- Hinge pin for a hanging rubber flap that stops stones at one end of a mower.
- It spans the frame's two side plates, whose inner faces are 590 mm apart. Datum: either inner face.
- Each plate has a 6.6 mm hole on the pin's axis for an M6 x 16 screw from outside, and at least 14 mm of plate round it.
- Three sheet-metal knuckles turn on the pin along nearly its whole length; they will be curled to suit it. The flap with its metal weighs about 1.5 kg and must swing freely.
- Worst knock: 300 N at mid-span, when the machine backs into a branch.
- Wet grass, mud. 600 a year.

The flap's own 15 N hardly bends any rod; the knock decides the size. At mid-span it gives 300 x 590 / 4 = 44 N m. On 12 mm that is 44,250 / 170 = 261 MPa, more than mild steel S235 yields at, so the rod is C45.

Bright-drawn bar is already round and smooth enough for the knuckles to turn on, so nothing is machined along its length. It needs no collars. A rod of 590 mm would fill the whole gap between the plates and leave no room for paint or for the welded frame's tolerance, so it might not go in. This one is 588 mm long, 1 mm of room a side, and 6 x 12 mm shim washers at its ends, chosen to suit the gap, take up the play.

Each end has an M6 thread 16 mm deep. The screws clamp the plates and shims against the rod's end faces, so the rod stays still and the knuckles do the turning. Round the thread 3 mm of wall remains. Taking out two screws frees the whole flap. The rod is zinc-plated against rust in the knuckles.

CAD program (FreeCAD, mm):

```python
"""Flap rod, along z. The origin is at its mid-length; the plates' inner faces are at z = -295 and 295."""

import FreeCAD as App
import Part
from FreeCAD import Vector

SIDES = (1, -1)  # right, left
FRAME_X, PLATE_T = 298, 3
INNER_X = FRAME_X - PLATE_T
FLAP_TAP = 16
FLAP_ROD_D = 12
SHIM_T = 1  # room at each end for paint and weld tolerance; shim washers take up what is left
ROD_END = INNER_X - SHIM_T


def rod(d, start, end):
    return Part.makeCylinder(d / 2, end - start, Vector(0, 0, start))


def tapped_end(d, depth, at, way):
    """A blind tapped hole in the end of a round piece, with its deeper core hole."""
    core, deep = d - PITCH[d], depth + 4 * PITCH[d]
    axis = Vector(0, 0, way)
    mouth = Part.makeCone((d + 1) / 2, d / 2, 0.5, Vector(0, 0, at), axis)
    thread = Part.makeCylinder(d / 2, depth - 0.5, Vector(0, 0, at + way * 0.5), axis)
    core_hole = Part.makeCylinder(core / 2, deep - depth, Vector(0, 0, at + way * depth), axis)
    tip = Part.makeCone(core / 2, 0, 0.3 * core, Vector(0, 0, at + way * deep), axis)
    return mouth.multiFuse([thread, core_hole, tip])


PITCH = {3: 0.5, 4: 0.7, 5: 0.8, 6: 1, 8: 1.25, 10: 1.5, 12: 1.75}

part = rod(FLAP_ROD_D, -ROD_END, ROD_END)
for way in SIDES:
    part = part.cut(tapped_end(6, FLAP_TAP, way * ROD_END, -way))

result = part.removeSplitter()
Part.show(result)
```
